A 48 V motor has twelve coils wound on a steel stack. One of these parts sits on each end of the stack and keeps the wire off the steel.

- Stack: 35 mm long, bore 70 mm, twelve teeth 10.5 mm wide.
- Slots: 3 mm wide at the mouth, starting behind tooth tips 1.5 mm thick. Their floors reach 53.3 mm from the axis.
- Coils: 14 turns of two enamelled 1.0 mm wires per tooth, laid by a needle that travels through the slot mouths.
- Room beyond the stack at the tighter end: 110 mm across, 12.5 mm deep.
- A rotor of 68.4 mm turns inside the bore.
- The winding may reach 120 °C; the part must not feed a flame.
- The same part fits both ends: 60,000 a year.

The part must line the slots, hold the coils' ends and leave the needle its path. Glass-filled PBT of class V0 stands the heat, and injection moulding forms all twelve liners at once.

A 2 mm cheek lies on the stack. From it the liners reach 17 mm into the slots. Their walls thin from 1.1 mm to about 0.8 mm, because inside and outside both need draft in the same direction. Two parts leave 1 mm between their tips, where the wire's enamel alone insulates.

A 4 mm opening at each slot lets the needle through. An outer rim and twelve inner tabs, each 7 mm high, keep the turns from sliding off. The rim is 109 mm across and the whole end 9 mm high, so it clears the tighter room by 0.5 mm at the side and 3.5 mm in depth. The bore of 71.4 mm stands back from the stack's own.

The part in CadQuery (millimetres):

```python
"""Stator insulator. Its cheek lies on the stack at z = 0; the slot liners point down, the coil guards up."""

import math
import cadquery as cq

SLOTS = 12
STATOR_BORE = 70
TOOTH_W, TOOTH_NECK, TOOTH_ROOT, SHOE_T, SLOT_MOUTH = 10.5, 38, 51.5, 1.5, 3
CHEEK_T, LINER_T, LINER_L, GUARD_H, GUARD_T, INSULATOR_D = 2, 1.1, 17, 7, 1.6, 109


def polar(r, angle):
    return r * math.cos(math.radians(angle)), r * math.sin(math.radians(angle))


def slot_outline(inset, z):
    """The winding room between one tooth and the next."""
    half = 180 / SLOTS
    turn = lambda u, v: polar(math.hypot(u, v), math.degrees(math.atan2(v, u)) - half)
    side = [(STATOR_BORE / 2 + SHOE_T, -SLOT_MOUTH / 2), turn(TOOTH_NECK, TOOTH_W / 2), turn(TOOTH_ROOT, TOOTH_W / 2)]
    corners = [*side, (TOOTH_ROOT / math.cos(math.radians(half)), 0), *[(u, -v) for u, v in reversed(side)]]
    return cq.Workplane("XY", origin=(0, 0, z)).polyline(corners).close().offset2D(-inset, "intersection").val()


def slot_pattern(shape):
    return cq.Workplane("XY").polarArray(0, 180 / SLOTS, 360, SLOTS).eachpoint(lambda loc: shape.moved(loc))


LINER_PLAY = 0.05
INSULATOR_BORE = STATOR_BORE + 1.4
ROOM_INSET = LINER_PLAY + LINER_T + 0.05
ROOM_L = CHEEK_T + LINER_L

liner_draft = LINER_L * math.tan(math.radians(0.5))
room_draft = ROOM_L * math.tan(math.radians(0.5))
guard_draft = GUARD_H * math.tan(math.radians(1))

liner = cq.Solid.makeLoft([slot_outline(LINER_PLAY, 0), slot_outline(LINER_PLAY + liner_draft, -LINER_L)])

mouth_l = TOOTH_NECK + 3 - STATOR_BORE / 2
mouth = (
    cq.Workplane("XY", origin=(STATOR_BORE / 2 + mouth_l / 2, 0, CHEEK_T))
    .rect(mouth_l, SLOT_MOUTH + 1)
    .workplane(offset=-ROOM_L)
    .rect(mouth_l + 2 * room_draft, SLOT_MOUTH + 1 + 2 * room_draft)
    .loft()
)
room = cq.Workplane(
    obj=cq.Solid.makeLoft([slot_outline(ROOM_INSET, CHEEK_T), slot_outline(ROOM_INSET - room_draft, -LINER_L)])
).union(mouth)

rim = (
    cq.Workplane("XZ")
    .polyline([
        (INSULATOR_D / 2 - GUARD_T, CHEEK_T),
        (INSULATOR_D / 2, CHEEK_T),
        (INSULATOR_D / 2 - guard_draft, CHEEK_T + GUARD_H),
        (INSULATOR_D / 2 - GUARD_T + guard_draft, CHEEK_T + GUARD_H),
    ])
    .close()
    .revolve(360, (0, 0, 0), (0, 1, 0))
)
guards = (
    cq.Workplane("XY", origin=(0, 0, CHEEK_T))
    .polarArray(INSULATOR_BORE / 2 + GUARD_T, 0, 360, SLOTS)
    .rect(GUARD_T, TOOTH_W + 1.5)
    .extrude(GUARD_H, taper=1)
)

insulator = (
    cq.Workplane("XY")
    .circle(INSULATOR_D / 2)
    .circle(INSULATOR_BORE / 2)
    .extrude(CHEEK_T)
    .union(slot_pattern(liner))
    .cut(slot_pattern(room.val()))
    .union(rim)
    .union(guards)
)

result = insulator
```
